This piece guides a drone's battery home and carries the electronics above it. Datum: hull centre, y to the nose, z up, in mm.

The battery is 58 wide at its seam, z −6, and narrows by 0.6° a side above and below it. It stands from z −23 to 11 and slides in from the tail on rails that belong to the hull. Its front edges have 2 mm chamfers. It must arrive centred, for its connector has little float. Carried on its side, the aircraft leans it on one wall with 5 N.

The hull offers four posts at (±35.5, ±43), tops at z −16, with 1.7 mm pilot holes. A power board, 48 × 56, has its underside at z 16.5 and 2.2 mm holes at (±20.5, 1) and (±20.5, 17). A flight controller, 36 × 42, sits on top at y −48, and a satellite module, 25 × 25, at y 54. A radio receiver, 26 × 13, goes on the left wall.

Stay within x ±40 and y −76 to 70. A cell may fail hot. 20,000 a year.

The hull's rails carry the battery from below, so this piece can be an open tunnel: a roof and two walls, moulded in one. It sits next to lithium cells, hence flame-retardant PC-ABS. The walls are 1.4 mm thick and spread 1° downward, so the core comes out.

A close fit over the whole length would jam. The tunnel leaves about 0.8 mm a side at its roof, and only four pads, at y −58 and 48, close to 0.15 mm. Long ramps lead onto them, and the tail end flares by 1.2 mm a side at its foot, 0.7 mm at its roof, to catch a battery held crooked.

Four feet reach out to the hull's posts. Four bosses, 3.5 mm tall, lift the power board to z 16.5. The roof has a 30 × 40 mm window under that board and two slots near the front. Fore and aft of the window it stays flat, so that the flight controller and satellite module can be stuck down.

CAD program (build123d, mm):

```python
"""Battery bay. Guides the battery and carries the boards."""

import math
from build123d import *

WALL = 1.5
DRAFT = 1
PIN_DRAFT = 0.6
PILOT = 1.7
CLEAR = 2.4
BOSS = 4.2
POWER_Y = 9
POWER_Z = 16.5
POWER_HOLES = [(-20.5, -8), (20.5, -8), (-20.5, 8), (20.5, 8)]
GNSS_Y = 54
BAY_X, BAY_Y, BAY_TOP, BAY_FOOT_Z, BAY_FOOT = 31, (-74, 68), 13, -16, (35.5, 43)
BAY_FLARE, GUIDES_Y, GUIDE_PLAY = (1.2, 4), (-58, 48), 0.15  # the bay's mouth, and the pads that centre the pack
PACK_X = 29
PACK_Z = (-23, 11)
PACK_MID = sum(PACK_Z) / 2
CORNERS = [(-1, -1), (1, -1), (1, 1), (-1, 1)]  # rear left, rear right, front right, front left


def tan(degrees):
    return math.tan(math.radians(degrees))


def post(d, z0, z1, at=(0, 0), draft=0.0):
    """A round post or hole, d across at z0, which narrows toward z1 by its draft."""
    plane, h = Plane((*at, z0), x_dir=(1, 0, 0), z_dir=(0, 0, z1 - z0)), abs(z1 - z0)
    return Solid.make_cone(d / 2, d / 2 - h * tan(draft), h, plane) if draft else Solid.make_cylinder(d / 2, h, plane)


def fin(xs, ys, z0, z1, draft=0.5):
    """A rib, pad or slot with these sizes at z0, which narrows toward z1 by its draft."""
    (x0, x1), (y0, y1), lean = sorted(xs), sorted(ys), abs(z1 - z0) * tan(draft)
    rim = lambda z, k: Wire.make_polygon([(x0 + k, y0 + k, z), (x1 - k, y0 + k, z), (x1 - k, y1 - k, z), (x0 + k, y1 - k, z)])
    return Solid.make_loft([rim(z0, 0), rim(z1, lean)], ruled=True)


def outline(points, plane=Plane.XY):
    return plane * Face(Wire.make_polygon([(*p, 0) for p in points]))


def both_sides(half):
    """A symmetric outline from its right half, listed from the top down."""
    return [*[(-x, y) for x, y in half if x], *half[::-1]]


def prism(points, plane, start, end):
    return Solid.extrude(outline(points, plane.offset(start)), plane.z_dir * (end - start))


def shifted(points, dx, dy):
    return [(x + dx, y + dy) for x, y in points]


def quartered(points):
    return [(sx * x, sy * y) for sx, sy in CORNERS for x, y in points]


def bay_body(wall=0.0):
    (y0, y1), lean = BAY_Y, (BAY_TOP - BAY_FOOT_Z) * tan(DRAFT)
    half = [(BAY_X - wall, BAY_TOP - wall), (BAY_X + lean - wall, BAY_FOOT_Z - wall)]
    return prism(both_sides(half), Plane.XZ, -y1 - 2 * wall, -y0 + 2 * wall)


def bay_mouth(wall=0.0):
    """The flared rear end; with wall, the room in it."""
    (flare, length), y0, high = BAY_FLARE, BAY_Y[0] - 0.1, BAY_TOP - BAY_FOOT_Z
    rim = lambda y, k: Wire.make_polygon([(x, y, z) for x, z in both_sides([(BAY_X - wall + k, BAY_TOP - wall), (BAY_X - wall + k + high * tan(DRAFT), BAY_FOOT_Z - wall)])])
    return Solid.make_loft([rim(y0, flare), rim(y0 + length, 0)], ruled=True)


def bay_guides():
    """Pads with a long ramp, from the ceiling to below the pack's seam."""
    wall, low, top = BAY_X - 0.7, PACK_MID - 4, BAY_TOP - 0.7
    rim = lambda s, y, z, k: Wire.make_polygon([(s * x, v, z) for x, v in ((wall, y - 10 - 8 * k), (PACK_X + GUIDE_PLAY - k, y - 1), (PACK_X + GUIDE_PLAY - k, y + 1), (wall, y + 3 + 2 * k))])
    return [Solid.make_loft([rim(s, y, z, (z - PACK_MID) * tan(0.6)) for z in (low, top)], ruled=True) for s in (-1, 1) for y in GUIDES_Y]


(y0, y1), (foot_x, foot_y) = BAY_Y, BAY_FOOT
with BuildPart() as part:
    add([bay_body(), bay_mouth()])
    add(fin((-40, 40), (y0 - 0.01, y1 + 0.01), BAY_FOOT_Z, BAY_TOP, 3), mode=Mode.INTERSECT)
    with BuildSketch(Plane.XY.offset(BAY_FOOT_Z)):
        with Locations(*quartered([(foot_x - 2, foot_y)])):
            RectangleRounded(10, 6.4, 2.5)
    extrude(amount=WALL)
    add([post(BOSS, POWER_Z, BAY_TOP - 0.5, p, -0.5) for p in shifted(POWER_HOLES, 0, POWER_Y)])
    add([bay_body(WALL - 0.1), bay_mouth(WALL - 0.1)], mode=Mode.SUBTRACT)
    add(bay_guides())
    add([post(PILOT, POWER_Z, BAY_TOP - 2, p, PIN_DRAFT) for p in shifted(POWER_HOLES, 0, POWER_Y)], mode=Mode.SUBTRACT)
    add([post(CLEAR + 0.2, BAY_FOOT_Z, BAY_FOOT_Z + WALL, p) for p in quartered([BAY_FOOT])], mode=Mode.SUBTRACT)
    with BuildSketch(Plane.XY.offset(BAY_TOP)):
        with Locations((0, POWER_Y)):
            RectangleRounded(30, 40, 4)
        with Locations((-22, GNSS_Y + 6), (22, GNSS_Y + 6)):
            SlotOverall(11, 7, rotation=90)
    extrude(amount=-WALL, mode=Mode.SUBTRACT)

result = part.part
```
